Background: a truck's fuel tank is a welded trough with two end plates. This part closes it from above.

Datum: the middle of the opening.
- The trough's upper edges are 8 mm thick and 1,500 mm apart over their outsides. The end plates stand 2,096 mm apart, inside to inside.
- Two upright partitions cross the tank at the third points, and their upper edges can be welded to this part from the tank's open ends, as the end plates are fitted last.
- A unit with breather, filter and level sender stands on a welded ring, on the centreline, 650 mm behind the datum. Its pipe, 150 mm across, hangs down through a 170 mm bore.
- The breather lets pressure rise to 10 kPa.
- The tank is filled from low down, not from here. 30 tanks a year.

Pressure sets the thickness, and the partitions decide how much is needed. Welded to both, the lid spans bays of about 699 mm. For a plate 8 mm thick with edges free to turn, 10 kPa gives 0.61 x 0.01 x (699 / 8)² = 47 MPa. Without them it would span the whole width, and reach about 155 MPa.

So the lid is one flat sheet of S355, 1,500 x 2,096 x 8 mm, laser-cut, with no beads or folds. It lies on the trough's edges, flush with their outsides, and fits between the end plates, so its whole rim can be welded from outside.

The only opening is the 170 mm hole, 650 mm behind the middle, which leaves 10 mm all round the pipe. The bolts' threads are in the ring, so the sheet needs none.

The model, in CadQuery:

```python
"""Tank top. The origin is at the middle of the sheet's thickness, 4 mm above the trough's edges; y runs to the rear."""

import cadquery as cq

TANK_IN = 1900
TANK_Y = (2340, 4460)
TANK_T = 8
TANK_END_T = 12
TANK_OUT = {1: 3400, -1: 2460}
TANK_HEAD_Y = 4050
TANK_PORT = (340, 170, 300, 8)


def mid(pair):
    return (pair[0] + pair[1]) / 2


TANK_L = TANK_Y[1] - TANK_Y[0] - 2 * TANK_END_T
side = 1

result = (
    cq.Workplane("XY")
    .box(TANK_OUT[side] - TANK_IN, TANK_L, TANK_T)
    .faces(">Z")
    .workplane(origin=(0, 0, 0))
    .pushPoints([(0, TANK_HEAD_Y - mid(TANK_Y))])
    .hole(TANK_PORT[1])
)
```
